Design the inner left wing panel of a hand-thrown flying wing. Datum: nose, on the thrust line; x left, y aft, z up, in mm.

- Span x = 88 (fuselage) to 232 (outer panel). Leading edge y = 153, chord 160 falling to 130.6, MH45 section, chord line z = 1.5.
- A 5 mm carbon rod enters at y = 229, z = 3.5 and ends at x = 175.
- Pins, 3.3 x 12: one at the root (y = 165, z = 2.8), two outboard (the same, and y = 197, z = 3.3).
- Elevon hinge line: (88, 291.2) to (232, 261), z = 1.75. Two leaves, 10 x 12 x 0.5, at x = 113 and 207; gap 0.9.
- A servo with 32.2 mm lugs, centred on y = 197.5, slides 17 mm outboard from the root and drops out below. Its arm hangs at x = 103, y = 192. A 0.8 mm cover, y = 178 to 215, carries the servo on two posts, 6 mm long, and is screwed on at x = 136.5, y = 197.

The aircraft is balanced on the fingertips at y = 165, so that line is marked underneath. Root bending is 1.5 N m. It lands on grass. Every gram counts. 150 a year.

The panel must be light and stiff, and open underneath for the servo. I print it in PLA, standing on its root rib, with a skin of one 0.45 mm bead. A second bead would add about 20 g.

Webs of 0.45 mm at y = 165, 197, 229 and 258 tie the two skins together. The one at 197 starts only at the cover's screw, to leave the servo its room. Two more webs flank the servo's door and brace the cut skin.

The rod lies in a 5.3 mm bore that begins to close in a cone 0.5 mm beyond it. At the outer end the skin thickens to 1 mm for glue, and tongues reach 6 mm into the next panel to carry the skins across the joint.

The hinge slots are just deep enough for the leaves to bottom, which sets the 0.9 mm gap. Two tabs hold the cover's inner corners. A pointed blister, 6.5 mm deep, stands ahead of the servo's arm and shields its upper part in a landing.

CAD program (CadQuery, mm):

```python
"""Left inner panel."""

import math
import cadquery as cq

GAP = 0.3                   # between prints that slide
GLUE = 0.1                  # a side, in glued sockets
SNUG = 0.05                 # a side, where a drive's load passes and nothing may rock
WING_WALL, WEB_THICK, RIB_THICK = 0.45, 0.45, 0.5       # one full bead; ribs are two layers
ROOT_X, PANEL_X, TIP_X = 88, 232, 374.5     # seams
LEAD_Y, CHORD_Z = 153, 1.5
ROOT_CHORD, TIP_CHORD = 160, 101.5
TRAIL_THICK = 0.9
MH45 = [(0, 0, 0), (0.6, 1.1, -0.76), (1.5, 1.9, -1.2), (4.6, 3.5, -2.1), (9.4, 4.86, -2.83), (15.7, 5.86, -3.26),
        (27.6, 6.52, -3.32), (41.6, 6.11, -2.88), (56.6, 4.77, -2.2), (71.4, 2.8, -1.48), (84.8, 1.03, -0.84),
        (94.7, 0.13, -0.36), (100, 0, 0)]


def smooth(points):
    """A fair curve through (station, value) points that never overshoots them."""
    ts, vs = zip(*points)
    steps = [b - a for a, b in zip(ts, ts[1:])]
    rates = [(b - a) / h for a, b, h in zip(vs, vs[1:], steps)]
    inner = [3 * (g + h) / ((g + 2 * h) / p + (2 * g + h) / q) if p * q > 0 else 0
             for p, q, g, h in zip(rates, rates[1:], steps, steps[1:])]
    slopes = [rates[0], *inner, rates[-1]]

    def value(t):
        k = sum(s <= t for s in ts[1:-1])
        h, u = steps[k], (t - ts[k]) / steps[k]
        return ((1 + 2 * u) * vs[k] + u * h * slopes[k]) * (1 - u) ** 2 + ((3 - 2 * u) * vs[k + 1] + (u - 1) * h * slopes[k + 1]) * u * u
    return value


section_height = smooth([(-math.sqrt(s / 100), low / 100) for s, _, low in MH45[:0:-1]] + [(math.sqrt(s / 100), up / 100) for s, up, _ in MH45])


def chord(x):
    return ROOT_CHORD + (TIP_CHORD - ROOT_CHORD) * (x - ROOT_X) / (TIP_X - ROOT_X)


def wing_z(x, y, side):
    """Height of the wing's upper (1) or lower (-1) face."""
    share = min((y - LEAD_Y) / chord(x), 1)
    return CHORD_Z + chord(x) * section_height(side * math.sqrt(share)) + side * share * TRAIL_THICK / 2


PIN_D, PIN_LENGTH, SOCKET_R = 3.3, 12, 2.45                         # alignment pins
SPAR_LENGTH = 350
SPAR_BORE = 5.3
SPAR_Y = 229
SPAR_Z = 3.5
WEBS_Y = (165, 197, SPAR_Y, 258)
WING_PINS = [(WEBS_Y[0], 2.8), (WEBS_Y[1], 3.3)]
LAP_LONG, LAP_Y = 6, (157, 256)     # tongues carry the skins across the joint with the outer panel
MARK_FIRST, MARK_PITCH, MARK_LONG, MARK_WIDE, MARK_DEEP = 96, 22, 7, 0.4, 0.15
BALANCE_X, BALANCE_D = 172, 9
HINGE_ROOT, HINGE_TIP = cq.Vector(ROOT_X, 291.2, 1.75), cq.Vector(TIP_X, 231.2, 1.75)
HINGE_LINE = cq.Plane(origin=HINGE_ROOT, xDir=HINGE_TIP - HINGE_ROOT, normal=(0, 0, 1))
HINGE_GAP = 0.9
ELEVON_WEB = 7.2
HINGES_AT = (26, 122, 172, 272)
LEAF_WIDE = 10
LEAF_LONG = 12
LEAF_THICK = 0.5
SERVO_Y, SERVO_Z = 192, 3.8
SERVO_LONG = 22.7
SERVO_WIDE = 12.2
SERVO_SHAFT = 5.9
SERVO_LUG = 2.5
SERVO_LUGS = 32.2
SERVO_MID = SERVO_LONG / 2 - SERVO_SHAFT
SERVO_BAY_Y = SERVO_Y + SERVO_MID
SERVO_POST = 6
SERVO_SLIDE = 17
POST_END = ROOT_X + SERVO_LUG + SERVO_POST
ARM_X = 102.85
COVER_Y = (178, 215)
COVER_THICK = 0.8
COVER_SCREW_X = 136.5
FAIRING_Y, FAIRING_WIDE, FAIRING_HIGH = (157, 174.5), 21, 6.5       # shields the servo's arm in a belly landing
PILOT_D = 1.8


def slab(xs, ys, zs):
    """A box between three pairs of faces."""
    low, size = zip(*[(a, b - a) for a, b in (xs, ys, zs)])
    return cq.Workplane("XY", origin=low).box(*size, centered=False).val()


def prism(plane, corners, start, end):
    """A polygon on a plane, drawn out along the normal."""
    return cq.Workplane(plane).workplane(offset=start).polyline(corners).close().extrude(end - start).val()


def rod(radius, start, way, length):
    return cq.Solid.makeCylinder(radius, length, cq.Vector(start), cq.Vector(way))


def socket(mouth, way):
    """The boss round an alignment pin; it runs out in a cone, to print without support."""
    deep = PIN_LENGTH / 2 + 1
    boss = (
        cq.Workplane("XZ")
        .polyline([(0, -1), (SOCKET_R, -1), (SOCKET_R, deep), (0.2, deep + 3), (0, deep + 3)])
        .close()
        .revolve(360, (0, 0, 0), (0, 1, 0))
    )
    return boss.val().moved(cq.Location(cq.Plane(origin=mouth, normal=way)))


def pin_hole(mouth, way):
    radius, deep = PIN_D / 2 + GLUE, PIN_LENGTH / 2 + 0.2
    hole = (
        cq.Workplane("XZ")
        .polyline([(0, -0.1), (radius + 0.3, -0.1), (radius, 0.3), (radius, deep), (0, deep)])
        .close()
        .revolve(360, (0, 0, 0), (0, 1, 0))
    )
    return hole.val().moved(cq.Location(cq.Plane(origin=mouth, normal=way)))


def foil(lead, trail, up, height, wall=0, first=0, last=1):
    """A wing section from lead to trail. height(u) is its outline for u from -1 to 1, at u squared of the chord.
    With a wall it is the hollow inside, between the shares first and last of the chord."""
    lead, way, up = cq.Vector(lead), cq.Vector(trail) - cq.Vector(lead), cq.Vector(up)

    def point(u):
        slope = (height(u + 0.01) - height(u - 0.01)) / (0.04 * u * way.Length) if wall else 0
        return lead + way * (u * u) + up * (height(u) - math.copysign(wall * math.hypot(1, slope), u))

    def curve(u0, u1, count):
        return cq.Edge.makeSpline([point(u0 + (u1 - u0) * k / count) for k in range(count + 1)], parameters=list(range(count + 1)))

    a, b = math.sqrt(first), math.sqrt(last)
    faces = [curve(b, a, 14), cq.Edge.makeLine(point(a), point(-a)), curve(-a, -b, 14)] if wall else [curve(b, -b, 32)]
    return cq.Wire.assembleEdges([*faces, cq.Edge.makeLine(point(-b), point(b))])


def mh45(lead, trail, **hollow):
    length = math.dist(lead, trail)
    return foil(lead, trail, (0, 0, 1), lambda u: length * section_height(u) + u * abs(u) * TRAIL_THICK / 2, **hollow)


def wing(x0, x1):
    """The wing between two span stations as one solid."""
    return cq.Solid.makeLoft([mh45((x, LEAD_Y, CHORD_Z), (x, LEAD_Y + chord(x), CHORD_Z)) for x in (x0, x1)], True)


def wing_room(*stations):
    """The wing's hollow through (x, wall) stations."""
    return cq.Solid.makeLoft([mh45((x, LEAD_Y, CHORD_Z), (x, LEAD_Y + chord(x), CHORD_Z), wall=wall, first=0.012, last=0.88) for x, wall in stations], True)


def between(a, b, share):
    return tuple(p + (q - p) * share for p, q in zip(a, b))


def along_hinge(corners, start=-20, end=330):
    """A section square to the hinge line, (aft, up) each, drawn out along it."""
    return prism("YZ", corners, start, end).moved(cq.Location(HINGE_LINE))


def band(front, back, high=15, **stretch):
    return along_hinge([(front, -high), (back, -high), (back, high), (front, high)], **stretch)


def hinges_between(x0, x1):
    return [at for at in HINGES_AT if x0 < HINGE_LINE.toWorldCoords((at, 0, 0)).x < x1]


def hinge_blocks(x0, x1):
    return [band(-LEAF_LONG / 2 - 0.9, ELEVON_WEB, start=at - LEAF_WIDE / 2 - 0.9, end=at + LEAF_WIDE / 2 + 0.9) for at in hinges_between(x0, x1)]


def hinge_slots(x0, x1):
    """A leaf that bottoms in both its slots sets the hinge gap."""
    return [band(-LEAF_LONG / 2, LEAF_LONG / 2, LEAF_THICK / 2 + GLUE, start=at - LEAF_WIDE / 2 - 0.2, end=at + LEAF_WIDE / 2 + 0.2)
            for at in hinges_between(x0, x1)]


def underside_mark(a, b):
    """A fine groove from a to b, where a web meets the lower skin."""
    ends = [cq.Vector(x, y, wing_z(x, y, -1) + MARK_DEEP) for x, y in (a, b)]
    way = ends[1] - ends[0]
    plane = cq.Plane(origin=ends[0], xDir=way, normal=way.cross(cq.Vector(0, 1, 0)))
    return cq.Workplane(plane).workplane(offset=-1).box(way.Length, MARK_WIDE, 1, centered=(False, True, False)).val()


def marks_between(x0, x1):
    return [x for x in range(MARK_FIRST, int(x1 - MARK_LONG), MARK_PITCH) if x > x0 + MARK_LONG / 2]


def wing_panel(x0, x1, room_from, webs, pins, solids, hollows, tongues):
    """One skin with spanwise webs (y, from x, to x), a rear wall with hinge slots, and pin sockets. At its outer end the skin thickens to a glue land."""
    land = 2 * WING_WALL + GLUE
    room = cq.Workplane(obj=wing_room((room_from, WING_WALL), (x1 - 2, WING_WALL), (x1 - 0.75, land), (x1 + LAP_LONG + 1, land)))
    room = room.cut(band(-HINGE_GAP / 2 - WING_WALL, 40))
    for y, a, b in webs:
        room = room.cut(slab((a - 1, b + 2), (y - WEB_THICK / 2, y + WEB_THICK / 2), (-10, 20)))
    room = room.cut(cq.Workplane().add([*hinge_blocks(x0, x1), *[socket(*pin) for pin in pins], *solids]))

    panel = cq.Workplane(obj=wing(x0, x1)).cut(band(-HINGE_GAP / 2, 40))
    for tongue in tongues:
        panel = panel.union(tongue)
    panel = panel.cut(room)
    panel = panel.cut(cq.Workplane().add([*hinge_slots(x0, x1), *[pin_hole(*pin) for pin in pins], *hollows]))
    marks = [underside_mark((x - MARK_LONG / 2, y), (x + MARK_LONG / 2, y)) for y, a, b in webs[1:] for x in marks_between(a + 8 * (a > x0), b)]
    return panel.cut(cq.Workplane().add([underside_mark((x0 - 1, WEBS_Y[0]), (x1 + 1, WEBS_Y[0])), *marks]))     # the long one is the balance line


def joint_pins(x, way):
    return [((x, y, z), (way, 0, 0)) for y, z in WING_PINS]


def panel_tongues():
    """They lie inside both skins of the outer panel, between its webs, and taper at their ends."""
    end, under = PANEL_X + LAP_LONG, WING_WALL + GLUE
    tongues = cq.Workplane(obj=wing_room((PANEL_X - 0.5, under), (end - 1, under), (end, under + 0.15)))
    tongues = tongues.intersect(slab((PANEL_X - 1, end + 1), LAP_Y, (-10, 20)))
    for y in WEBS_Y[:3]:
        tongues = tongues.cut(slab((PANEL_X - 1, end + 1), (y - 0.7, y + 0.7), (-10, 20)))
    tongues = tongues.cut(cq.Workplane().add([rod(SOCKET_R + GAP, *pin, LAP_LONG + 2) for pin in joint_pins(PANEL_X - 1, 1)]))
    return tongues.solids().vals()


def fairing():
    """A pointed blister ahead of the servo's arm, with a bell-shaped section."""
    def section(share):
        y, half, high = between((FAIRING_Y[0], 0.8, 0.25), (FAIRING_Y[1], FAIRING_WIDE / 2, FAIRING_HIGH), share)
        points = []
        for k in range(-4, 5):
            x = ARM_X + half * k / 4
            points.append(cq.Vector(x, y, wing_z(x, y, -1) + 0.25 - (high + 0.25) * math.cos(math.pi * k / 8) ** 2))
        return cq.Wire.assembleEdges([cq.Edge.makeSpline(points, parameters=list(range(9))), cq.Edge.makeLine(points[-1], points[0])])
    return cq.Solid.makeLoft([section(k / 5) for k in range(6)])


def make_left_inner_panel():
    webs = [(y, COVER_SCREW_X if y == WEBS_Y[1] else ROOT_X, PANEL_X) for y in WEBS_Y]
    spar_mouth, spar_deep = (ROOT_X - 1, SPAR_Y, SPAR_Z), SPAR_LENGTH / 2 - ROOT_X + 1.5
    screw_y, (cover0, cover1) = WEBS_Y[1], COVER_Y
    tube = rod(SPAR_BORE / 2 + WING_WALL, spar_mouth, (1, 0, 0), spar_deep + 3)
    bore_end = cq.Solid.makeCone(SPAR_BORE / 2, 0.3, 2.3, cq.Vector(ROOT_X - 1 + spar_deep, SPAR_Y, SPAR_Z), cq.Vector(1, 0, 0))
    screw_post = prism("XZ", [(COVER_SCREW_X + dx, z) for dx, z in ((-2, -4.5), (2.7, -4.5), (2.7, 13), (-13, 13))], -screw_y - 2.3, -screw_y + 2.3)
    # A web on each side of the servo's door braces both skins; at the root the two close in on the cover's posts
    tight, wide = SERVO_LUGS / 2 + SNUG, SERVO_LUGS / 2 + 0.45
    jamb = [(ROOT_X - 1, tight), (POST_END, tight), (POST_END + 1.5, wide)]
    back = [(COVER_SCREW_X + 8, wide), (COVER_SCREW_X + 8, wide + WEB_THICK), (POST_END + 1.5, wide + WEB_THICK), (POST_END, tight + 1.1), (ROOT_X - 1, tight + 1.1)]
    across = lambda corners, way: [(x, SERVO_BAY_Y + way * y) for x, y in corners]
    bay_webs = [prism("XY", across(jamb + back, way), -10, 20) for way in (1, -1)]
    edge = [*jamb, (POST_END + SERVO_SLIDE + 2, wide)]
    door = prism("XY", [*across(edge, -1), (COVER_SCREW_X - 5, SERVO_BAY_Y), *across(edge, 1)[::-1]], -8, -1)
    window = slab((ROOT_X - 1, ROOT_X + 1), (SERVO_BAY_Y - tight, SERVO_BAY_Y + tight), (-2, SERVO_Z + SERVO_WIDE / 2 + GAP))
    hollows = [rod(SPAR_BORE / 2, spar_mouth, (1, 0, 0), spar_deep), bore_end, door, window, rod(PILOT_D / 2, (COVER_SCREW_X, screw_y, -6), (0, 0, 1), 9.5)]
    pins = joint_pins(ROOT_X, 1)[:1] + joint_pins(PANEL_X, -1)

    part = wing_panel(ROOT_X, PANEL_X, ROOT_X + RIB_THICK, webs, pins, [tube, screw_post, *bay_webs], hollows, panel_tongues())
    part = part.union(fairing())
    part = part.cut(cq.Solid.makeCone(SPAR_BORE / 2 + 0.4, SPAR_BORE / 2 - 0.1, 0.5, cq.Vector(ROOT_X, SPAR_Y, SPAR_Z), cq.Vector(1, 0, 0)))
    for edge, way in ((cover0, 1), (cover1, -1)):       # the two tabs that hold the cover's inner corners
        skin = lambda step: wing_z(ROOT_X, edge + way * step, -1)
        lip = COVER_THICK + 0.2
        tab = [(-3, skin(-3) + 0.35), (-GAP, skin(0) + 0.35), (-GAP, skin(0) - lip), (3.5, skin(3.5) - lip), (3.5, skin(3.5) - lip - 0.9), (-3, skin(0) - lip - 0.9)]
        plan = slab((ROOT_X - 3, ROOT_X + 6.5), sorted((edge - way * 3, edge + way * 3.5)), (-10, 0))
        part = part.union(
            cq.Workplane(obj=plan)
            .edges("|Z")
            .fillet(1.5)
            .intersect(prism("YZ", [(edge + way * step, z) for step, z in tab], ROOT_X, ROOT_X + 7))
        )
    y = WEBS_Y[0]
    slope = (wing_z(BALANCE_X, y + 4, -1) - wing_z(BALANCE_X, y - 4, -1)) / 8
    ring = (        # finger ring on the balance line
        cq.Workplane(cq.Plane(origin=(BALANCE_X, y, wing_z(BALANCE_X, y, -1)), xDir=(1, 0, 0), normal=(0, -slope, 1)))
        .circle(BALANCE_D / 2)
        .circle(BALANCE_D / 2 - 0.7)
        .extrude(0.35, both=True)
    )
    return part.union(ring)


result = make_left_inner_panel()
```
